- Fingers turn this part to set a pipette; the thumb pushes it down through a swivelling cap.
- Heights from its foot, in mm. The foot lands in a cup with a 7.4 mm wall and a 6.1 mm hole in its floor.
- At full depth a 7.2 mm bore surrounds the stem up to 17, and the head dips into an 18.6 mm well.
- Spindle: 4 mm shank, shoulder at 15.5, 2.6 mm square to 21.5, then an M2.5 stud with a nut 5 mm across flats.
- Cap: must snap in and turn freely. Bead 11.9 across with its top at 25.2; neck 10.8 above it.
- Rubber grip band: 14.6 bore, 4 wide, two inner lugs 4.9 wide.
- 50 N down, 40 N mm of torque, ethanol wipes.
- Make 100,000 a year.

The stem is 7 mm across: it runs in the 7.2 mm bore, and its foot overlaps the cup's floor between 6.1 and 7 mm. That ring is 9.3 mm², so 50 N presses with 5.4 MPa, little for acetal. Acetal also slides well and is springy enough for the cap's snap.

The square hole is 2.56 mm for a 2.6 mm square, so the knob cannot slip against the setting. It grips over 6 mm. The lock nut bears on a seat at 22.5 mm, 1 mm beyond the square's end, and so clamps the knob on the shoulder.

Two inner lips, 5 mm wide, hold the cap's bead. The windows beneath them go through to the band's groove, where they take its lugs and key it.

Groove and windows would lock in a mould that opened along the axis. The injection mould's halves open sideways, and cores form the bores.

The part in build123d (millimetres):

```python
"""Knob, built along X with its foot at x = 0 and its head toward +X.

Constants that end in _X or _TOP count from a point 200 mm below the foot, SQUARE_FROM from HEX_X."""

from build123d import *

SPINDLE_D = 4
HEX_X = 166
SQUARE_AF = 2.6
SQUARE_FROM = 49.5
KNOB_X = 200
STEM_D = 7
BAND_X = 222.8
BAND_TOP = 226.8
KNOB_TOP = 228
BUTTON_R = 8.5
LOCK_NUT_X, FLOOR_X, LIP_X, GROOVE_R = 222.5, 223.2, 225.6, 7.3


def outline(*corners):
    """A flat outline through corners (u, v), or (u, v, radius) where they are rounded."""
    with BuildSketch() as flat:
        Polygon(*[c[:2] for c in corners], align=None)
        for u, v, radius in [c for c in corners if len(c) == 3]:
            fillet(flat.vertices().sort_by_distance((u, v))[0], radius)
    return flat.sketch


def turned(*corners, mode=Mode.ADD):
    """Revolves an outline of (x, radius) about X."""
    return revolve(outline(*corners), Axis.X, mode=mode)


def along(flat, x0, x1, mode=Mode.ADD):
    """Extrudes a sketch of (y, z) from x0 to x1."""
    return extrude(Plane.YZ.offset(x0) * flat, x1 - x0, dir=(1, 0, 0), mode=mode)


def block(xs, ys, zs, draft=0.0, mode=Mode.ADD):
    """A block between limits, which narrows by draft from the first z to the second."""
    def face(z, inset):
        (x0, x1), (y0, y1) = [(min(v) + inset, max(v) - inset) for v in (xs, ys)]
        return Face(Wire.make_polygon([(x0, y0, z), (x1, y0, z), (x1, y1, z), (x0, y1, z)]))
    return loft([face(zs[0], 0), face(zs[1], draft * abs(zs[1] - zs[0]))], ruled=True, mode=mode)


def square(flats):
    with BuildSketch() as flat:
        Rectangle(flats, flats)
    return flat.sketch


band, band_top, top, floor, lip = [x - KNOB_X for x in (BAND_X, BAND_TOP, KNOB_TOP, FLOOR_X, LIP_X)]
shoulder, seat = HEX_X + SQUARE_FROM - KNOB_X, LOCK_NUT_X - KNOB_X
r, stem = SPINDLE_D / 2, STEM_D / 2
with BuildPart() as knob:
    turned((0, r + 0.2), (0, stem), (band - 1.9, stem, 1.5), (band - 1, GROOVE_R - 0.6, 1.5), (band, GROOVE_R + 0.4), (band, GROOVE_R),
           (band_top, GROOVE_R), (band_top, BUTTON_R - 0.2), (top, BUTTON_R - 0.2, 0.6), (top, 6.15), (floor, 6.1), (floor, 4),
           (seat, 3.9), (seat, 0), (shoulder, 0), (shoulder, r + 0.05))
    # a push fit on the spindle's square, down to its shoulder
    along(square(SQUARE_AF - 0.04), shoulder, seat, Mode.SUBTRACT)
    for side in (1, -1):  # two lips hold the cap; the windows under them key the band
        with BuildSketch() as catch:
            with Locations((side * 6, 0)):
                Rectangle(2, 5)
            Circle(6.3, mode=Mode.INTERSECT)
            Circle(5.55, mode=Mode.SUBTRACT)
        along(catch.sketch, lip, lip + 1)
        block((floor, lip), (side * 4, side * 9), (-2.5, 2.5), mode=Mode.SUBTRACT)

result = knob.part
```
